Design the moving plate that carries the needles of a stator winding machine. Positions are from the middle of its lower edge, across / up, in mm.

- Behind, four rail blocks: centres ±110 / 30 and 110, M5 on 32 x 36; grease ports ±110 / 64 and 76.
- Behind, belt block: M6 at 56.55 / 18 and 42, pulling 1050 N at peak.
- In front, needle bar, covering heights 0 to 74: M6 at ±12 and ±75 / 17 and 57; 6 mm dowels ±84 / 37.
- In front, grease distributor: M4 at ±16 / 94.5; outlets ±5 / 102.5 and ±15 / 78, one for each rail block.
- In front, chain arms: M4 at ±148 / 93 and 109.
- In front, earth screw: M4 at 146 / 124.

Buffers near ±110 stop the head at heights 0 and 147, with 24 J. It runs at 2.2 m/s, so weight counts. Yearly: 30.

Every gram here is reversed at each stroke, so the plate is aluminium 6061-T6. At 316 x 147 x 15 mm and with all holes cut, it weighs about 607 cm³ x 2.7 = 1.6 kg; steel would bring 4.8 kg. Two windows of 46 x 27 mm save 0.1 kg.

Its outer parts are the full 147 mm high, to meet the buffers. Between them the top edge is 10 mm lower.

The needle bar lies over the lower rail-block screws and the belt block's screws. All these heads are therefore sunk, M5 by 5.2 mm and M6 by 7 mm, and the bar seats flat.

Hoses to four moving blocks would be four things to break. Instead, 4.2 mm galleries are gun-drilled from the edges, a separate way for each block, and their mouths are tapped M5 for plugs. The 15 mm thickness leaves 5.4 mm of metal on both sides of them. Small cross holes lead to distributor and blocks.

The part in build123d (millimetres):

```python
"""Head plate. Each of the four blocks has a drilled gallery of its own from the grease distributor.
It lies on its back here: x is across, y is up the plate, and z = 0 is its front face."""

import math
from build123d import *

UP = (0, 0, 1)
DOWN = (0, 0, -1)
RIGHT = (1, 0, 0)
BACK = (0, 1, 0)
FRONT = (0, -1, 0)
SIDES = (-1, 1)
CUT = Mode.SUBTRACT


def pair(half, middle=0):
    return (middle - half, middle + half)


def grid(xs, ys, zs):
    many = lambda v: v if isinstance(v, (tuple, list)) else [v]
    return [(x, y, z) for x in many(xs) for y in many(ys) for z in many(zs)]


def moved(points, x=0, y=0, z=0):
    return [(p[0] + x, p[1] + y, p[2] + z) for p in points]


PITCH = {3: 0.5, 4: 0.7, 5: 0.8, 6: 1, 8: 1.25, 10: 1.5, 12: 1.75, 16: 2}
CORE = {3: 2.5, 4: 3.3, 5: 4.2, 6: 5, 8: 6.8, 10: 8.5, 12: 10.2, 16: 14}
CLEARANCE = {3: 3.4, 4: 4.5, 5: 5.5, 6: 6.6, 8: 9, 10: 11, 12: 13.5}
COUNTERBORE = {3: 6.5, 4: 8, 5: 10, 6: 11, 8: 15, 10: 18, 12: 20}
PRESS = 0.02
DRILL_POINT = 140
BLOCK_ACROSS = 32
BLOCK_ALONG = 36
BLOCK_PORT = 34
DOWEL = (6, 24)
Z_BLOCK_ZS = (30, 110)
Z_RAIL_XS = pair(110)
STROKE_TEETH = 36
STROKE_BELT_T = 2.4
STROKE_R = (8 * STROKE_TEETH / math.pi - 1.37) / 2
BAR_H = 74
HEAD_W, HEAD_H, HEAD_T, HEAD_WAIST = 316, 147, 15, 137
BAR_SCREW_XS, BAR_SCREW_ZS = (-75, -12, 12, 75), (17, 57)
BAR_DOWELS = grid(pair(84), BAR_H / 2, 0)
CLAMP_Z = 30
CLAMP_T = 18
CLAMP_X = STROKE_R + STROKE_BELT_T
CLAMP_FIXINGS = pair(12)
CHAIN_ARM_Z = 101
CHAIN_ARM_X = 148
CHAIN_ARM_SCREWS = pair(8)
HEAD_EARTH_AT = (146, 124, 0)
GREASE_PORT_ZS = (Z_BLOCK_ZS[0] + BLOCK_PORT, Z_BLOCK_ZS[1] - BLOCK_PORT)
GREASE_PORTS, GREASE_GALLERY_ZS, GREASE_OUTLET_XS = grid(Z_RAIL_XS, GREASE_PORT_ZS, -HEAD_T), [z + 1 for z in GREASE_PORT_ZS], (5, 15)
DISTRIBUTOR_Z = BAR_H + 0.5
DISTRIBUTOR_SCREWS = grid(pair(16), DISTRIBUTOR_Z + 20, 0)
GREASE_OUTLETS = grid(pair(GREASE_OUTLET_XS[0]), DISTRIBUTOR_Z + 28, 0) + grid(pair(GREASE_OUTLET_XS[1]), GREASE_GALLERY_ZS[1] + 1, 0)


def at(point, way=UP, across=None):
    """A place whose z points along way; on an upright face its y points up."""
    across = across or (RIGHT if abs(way[2]) > 0.9 else Vector(UP).cross(Vector(way)))
    return Plane(point, across, way).location


def outline(corners, plane=Plane.XY):
    """A sketch through corners (u, v) or (u, v, radius)."""
    with BuildSketch(plane) as sketch:
        Polygon(*[c[:2] for c in corners], align=None)
        for u, v, radius in (c for c in corners if len(c) == 3 and c[2]):
            fillet(sketch.vertices().sort_by_distance((u, v, 0))[0], radius)
    return sketch.sketch


def rectangle(us, vs, radius=0):
    return [(us[0], vs[0], radius), (us[1], vs[0], radius), (us[1], vs[1], radius), (us[0], vs[1], radius)]


def mirrored(half):
    """A whole outline from its right half."""
    return half + [(-c[0], *c[1:]) for c in reversed(half)]


def prism(corners, axis, span, mode=Mode.ADD):
    """Extrudes an outline along X (corners are y, z), Y (x, z) or Z (x, y)."""
    plane, way = {"X": (Plane.YZ.offset(span[0]), RIGHT), "Y": (Plane.XZ.offset(-span[0]), BACK), "Z": (Plane.XY.offset(span[0]), UP)}[axis]
    extrude(outline(corners, plane), span[1] - span[0], dir=way, mode=mode)


def block(xs, ys, zs, mode=Mode.ADD, radius=0):
    prism(rectangle(xs, ys, radius), "Z", zs, mode)


def rounds(diameter, points, way, length, mode=Mode.ADD):
    with Locations(*[at(p, way) for p in points]):
        Cylinder(diameter / 2, length, align=(Align.CENTER, Align.CENTER, Align.MIN), mode=mode)


def drill(diameter, points, way, depth):
    rounds(diameter, points, way, depth, CUT)


def clear(size, points, way, depth, sunk=0):
    """Clearance holes for a screw size, counterbored where sunk is given."""
    drill(CLEARANCE[size], points, way, depth)
    if sunk:
        drill(COUNTERBORE[size], points, way, sunk)


def blind_hole(diameter, points, way, depth, angle=DRILL_POINT):
    """Holes that end in the drill's point; depth is that of the full diameter."""
    drill(diameter, points, way, depth)
    with Locations(*[at(p, way) * Pos(0, 0, depth) for p in points]):
        Cone(diameter / 2, 0, diameter / 2 / math.tan(math.radians(angle / 2)), align=(Align.CENTER, Align.CENTER, Align.MIN), mode=CUT)


def tap(size, points, way, depth, blind=True):
    """Tapped holes; a blind one is drilled three pitches deeper."""
    drill(size, points, way, depth)
    if blind:
        blind_hole(CORE[size], points, way, depth + 3 * PITCH[size])


def spread(middles, span):
    """A pair of holes about each middle."""
    return [v for middle in middles for v in pair(span / 2, middle)]


HEAD_BLOCK_HOLES = grid(spread(Z_RAIL_XS, BLOCK_ACROSS), spread(Z_BLOCK_ZS, BLOCK_ALONG), 0)
HEAD_CLAMP_HOLES = moved(grid(CLAMP_X + CLAMP_T / 2, CLAMP_FIXINGS, 0), y=CLAMP_Z)
GREASE_GALLERIES = [((side * HEAD_W / 2, y, -HEAD_T / 2), (-side, 0, 0), HEAD_W / 2 - x + 2.5) for side in SIDES for x, y in zip(GREASE_OUTLET_XS, GREASE_GALLERY_ZS)]
GREASE_GALLERIES += [((x, HEAD_WAIST, -HEAD_T / 2), FRONT, HEAD_WAIST - GREASE_GALLERY_ZS[0] + 2.5) for x in pair(GREASE_OUTLET_XS[0])]  # mouth, way and depth

with BuildPart() as piece:
    prism(mirrored([(HEAD_W / 2, 0, 4), (HEAD_W / 2, HEAD_H, 6), (84, HEAD_H, 4), (84, HEAD_WAIST, 5.5)]), "Z", (-HEAD_T, 0))
    for x in pair(62):
        block(pair(23, x), (BAR_H + 8, BAR_H + 35), (-HEAD_T, 0), CUT, 6)
    clear(5, HEAD_BLOCK_HOLES, DOWN, HEAD_T, 5.2)
    clear(6, HEAD_CLAMP_HOLES, DOWN, HEAD_T, 7)
    tap(6, grid(BAR_SCREW_XS, BAR_SCREW_ZS, 0), DOWN, HEAD_T, False)
    tap(4, moved(grid(pair(CHAIN_ARM_X), CHAIN_ARM_SCREWS, 0), y=CHAIN_ARM_Z) + [HEAD_EARTH_AT, *DISTRIBUTOR_SCREWS], DOWN, 10)
    drill(DOWEL[0] - PRESS, BAR_DOWELS, DOWN, HEAD_T)
    for start, way, depth in GREASE_GALLERIES:
        drill(CORE[5], [start], way, depth)
        tap(5, [start], way, 10, False)
    drill(2, GREASE_OUTLETS, DOWN, HEAD_T / 2)
    drill(2, GREASE_PORTS, UP, HEAD_T / 2)

result = piece.part
```
